Between the hand hub and the drive nut of a screw press, this part passes down up to 62 N m and passes up to 35 kN from the nut into a thrust bearing, while the press's 22 mm screw rises through it. Heights start at the nut's top face: the nut is 45 mm across with a 27.94 mm spigot 3 mm high, M4 screws at 17.5 mm radius and 5 mm dowels at 18 mm radius on the crossing diameter; the bearing, 30 × 47 × 11 mm, sits at 8 mm; a bronze bush of 30 mm bore runs from 27 to 55 mm; the hub's 30 mm bore runs from 55.3 to 87 mm, with three radial screws at 63 mm whose dogs are 4.5 mm thick and 3 mm long. Grease comes in between 19 and 27 mm and must reach the whole bush; 2,000 are made yearly.

The part is a flanged tube, turned from C45. The 45 mm flange is 8 mm thick, which sets the bearing's height, and the thrust goes straight through it. The tube above carries the torque and the weight that hangs below it.

The bore is 23 mm, which clears the screw by 0.5 mm a side. With a 29.94 mm outside the wall is 3.47 mm, so the 3 mm dogs don't reach the screw. At 62 N m the tube's shear stress is about 18 MPa away from the holes.

The first 6 mm above the flange stays at 30 mm to centre the bearing. The rest is 0.06 smaller to run in the bush. The flange has a 28 mm recess for the nut's spigot, two M4 threads, and dowel holes 0.02 mm tight so that the pins stay put.

A groove 3 mm wide, from 21 to 55 mm, leads grease from above the bearing to the top of the bush. Three 4.6 mm holes take the dogs. The tube ends at 86 mm, 1 mm short of the hub's floor.

The model, in FreeCAD:

```python
"""Spindle. Hollow, so that the screw draws back into it."""

import math

import FreeCAD as App
import Part
from FreeCAD import Vector

EDGE = 0.5
RUN_PLAY = 0.06
HEAD_Z = 457
FRAME_Z = 305
FLOOR_H = 45
SPINDLE_D = 30
BUSH_FLANGE_H = 3
RAM_Z, STROKE, RAISE = 253, 120, 42  # the ram, in one piece with the screw, stands RAISE below its highest place
COLLAR_H = 6
RAM_L = FRAME_Z + FLOOR_H + BUSH_FLANGE_H + STROKE - RAISE - RAM_Z
NUT_D, NUT_H, NUT_SPIGOT_D, NUT_SPIGOT_H = 45, 28, 28, 3
NUT_SCREW = 4
NUT_SCREW_R = 17.5
NUT_SCREWS = 2
PIN_D = 5
PIN_FIT = 0.02
DOWEL_R = 18
SPINDLE_L, SPINDLE_BORE, FLANGE_H, JOURNAL_H = 86, 23, 8, 6
GREASE_W, GREASE_L, GREASE_AT, GREASE_FLOOR = 3, 34, 38, 14.2  # this groove leads grease up the neck bush to its flange
NUT_Z = RAM_Z + RAM_L + COLLAR_H + RAISE
SPINDLE_Z = NUT_Z + NUT_H
HUB_Z = HEAD_Z + 99
HUB_SCREW_AT = 14
DOG_HOLE = 4.6
DOWELS = [(0, -DOWEL_R), (0, DOWEL_R)]
THIRDS = (0, 120, 240)


def turned(points):
    """A solid of revolution about z from (radius, z) corners."""
    corners = [Vector(x, 0, z) for x, z in points]
    section = Part.Face(Part.makePolygon(corners + corners[:1]))
    return section.revolve(Vector(0, 0, 0), Vector(0, 0, 1), 360)


def radial_slot(angle, length, width, z, r0, r1):
    """An upright slot's shape, with round ends and its middle at z, from r0 to r1 off the spindle's axis."""
    w, c = width / 2, (length - width) / 2
    outline = Part.Wire([
        Part.LineSegment(Vector(-c, -w, 0), Vector(c, -w, 0)).toShape(),
        Part.Arc(Vector(c, -w, 0), Vector(c + w, 0, 0), Vector(c, w, 0)).toShape(),
        Part.LineSegment(Vector(c, w, 0), Vector(-c, w, 0)).toShape(),
        Part.Arc(Vector(-c, w, 0), Vector(-c - w, 0, 0), Vector(-c, -w, 0)).toShape(),
    ])
    slot = Part.Face(outline).extrude(Vector(0, 0, r1 - r0))
    slot.Placement = radial(angle, r0, z)
    return slot


def radial(angle, r, z):
    """A place at distance r from the spindle's axis, its z pointing outward."""
    turn = App.Rotation(Vector(0, 0, 1), angle) * App.Rotation(Vector(0, 1, 0), 90)
    return App.Placement(Vector(0, 0, z) + turn.multVec(Vector(0, 0, r)), turn)


r, bore, recess, seat = (SPINDLE_D - RUN_PLAY) / 2, SPINDLE_BORE / 2, NUT_SPIGOT_D / 2, FLANGE_H + JOURNAL_H
spindle = turned([(recess, 0), (NUT_D / 2, 0), (NUT_D / 2, FLANGE_H), (SPINDLE_D / 2, FLANGE_H), (SPINDLE_D / 2, seat), (r, seat), (r, SPINDLE_L - 1),
                  (r - 1, SPINDLE_L), (bore, SPINDLE_L), (bore, NUT_SPIGOT_H + EDGE), (recess, NUT_SPIGOT_H + EDGE)])

cutters = []
for i in range(NUT_SCREWS):
    a = 2 * math.pi * i / NUT_SCREWS
    at = Vector(NUT_SCREW_R * math.cos(a), NUT_SCREW_R * math.sin(a), -1)
    cutters.append(Part.makeCylinder(NUT_SCREW / 2, FLANGE_H + 2, at))
for x, y in DOWELS:
    cutters.append(Part.makeCylinder((PIN_D - PIN_FIT) / 2, FLANGE_H + 2, Vector(x, y, -1)))
for a in THIRDS:
    hole = Part.makeCylinder(DOG_HOLE / 2, SPINDLE_D)
    hole.Placement = radial(a, 0, HUB_Z + HUB_SCREW_AT - SPINDLE_Z)
    cutters.append(hole)
cutters.append(radial_slot(180, GREASE_L, GREASE_W, GREASE_AT, GREASE_FLOOR, SPINDLE_D))

for cutter in cutters:
    spindle = spindle.cut(cutter)

result = spindle.removeSplitter()
Part.show(result)
```
